- Job: joins a cryopump's vacuum vessel to the gate valve above it, and carries the pump.
- Datum: the valve's flat face, on the inlet axis.
- Valve: 279.4 mm outside, eight 22 mm bolt holes on 241.3 mm, set 22.5° off the main axes. Its face is flat from 200 mm diameter outward.
- Vessel wall: 304L tube, 203.2 mm outside, 2 mm thick, coaxial. It ends 6 mm below the datum and needs a leak-tight joint.
- A 189 mm shield must pass through from above.
- Loads: 21 kg hanging, plus 20 kPa gauge inside during regeneration.
- High vacuum to 1e-8 mbar; up to 65 °C.
- The seal must stay in place while the pump is handled in any position.
- 300 a year.

Weight and gauge pressure together pull with about 0.9 kN, little for eight bolts, so sealing and welding shape this part. It is 304L like the wall, so the two can be TIG welded. A ring is cut from plate and turned to 11 mm thick.

From below, a 203.4 mm register 5 mm deep locates the wall. Above it the bore continues at 199.2 mm, flush with the wall's inside, and lets the shield through.

The face groove runs from 204 to 212.4 mm and is 2.25 mm deep. A 200 × 3 O-ring is stretched 2 percent over its inner wall and so stays in. Its squeeze is about 25 percent. Between groove and bolt holes 2.8 mm of flat face remains.

Face and groove are turned after welding, since the weld pulls the ring out of flat. Bore, groove and bolt holes have 0.3 mm chamfers.

CAD program (FreeCAD, mm):

```python
"""Inlet flange, from its underside up; the brief's datum, the valve's face, is at z = 11."""

from math import cos, radians, sin

import FreeCAD as App
import Part
from FreeCAD import Vector

EDGE = 0.3  # chamfer of the cut edges that a hand meets


def on_circle(d, count, start=0):
    angles = [radians(start + 360 * i / count) for i in range(count)]
    return [(d / 2 * cos(a), d / 2 * sin(a)) for a in angles]


FLANGE_D = 279.4
FLANGE_T = 11
FLANGE_CHAMFER = 0.8
FLANGE_HOLE = 22
FLANGE_HOLES = on_circle(241.3, 8, 22.5)
VESSEL_D = 203.2
WALL_T = 2
WALL_LAP = 5
INLET_GLAND = (204, 212.4, 2.25)  # its ring is stretched 2% and stays in, whichever way the pump is held


def rod(d, start, end, x=0, y=0):
    return Part.makeCylinder(d / 2, end - start, Vector(x, y, start))


def face_groove(inside, outside, depth, z):
    return rod(outside, z - depth, z).cut(rod(inside, z - depth, z))


def edges_at(shape, z):
    return [e for e in shape.Edges if abs(e.CenterOfMass.z - z) < 1e-4]


flange = rod(FLANGE_D, 0, FLANGE_T)
flange = flange.makeChamfer(FLANGE_CHAMFER, edges_at(flange, 0) + edges_at(flange, FLANGE_T))
flange = flange.cut(rod(VESSEL_D - 2 * WALL_T, 0, FLANGE_T))
flange = flange.cut(rod(VESSEL_D + 0.2, 0, WALL_LAP))
for x, y in FLANGE_HOLES:
    flange = flange.cut(rod(FLANGE_HOLE, 0, FLANGE_T, x, y))
hole_edges = [e for e in edges_at(flange, 0) if abs(e.Curve.Radius - FLANGE_HOLE / 2) < 1e-4]
flange = flange.makeChamfer(EDGE, hole_edges)
flange = flange.cut(face_groove(*INLET_GLAND, FLANGE_T))
# every edge of the top face but its rim
top_edges = sorted(edges_at(flange, FLANGE_T), key=lambda e: e.Curve.Radius)[:-1]
flange = flange.makeChamfer(EDGE, top_edges)

result = flange
Part.show(result)
```
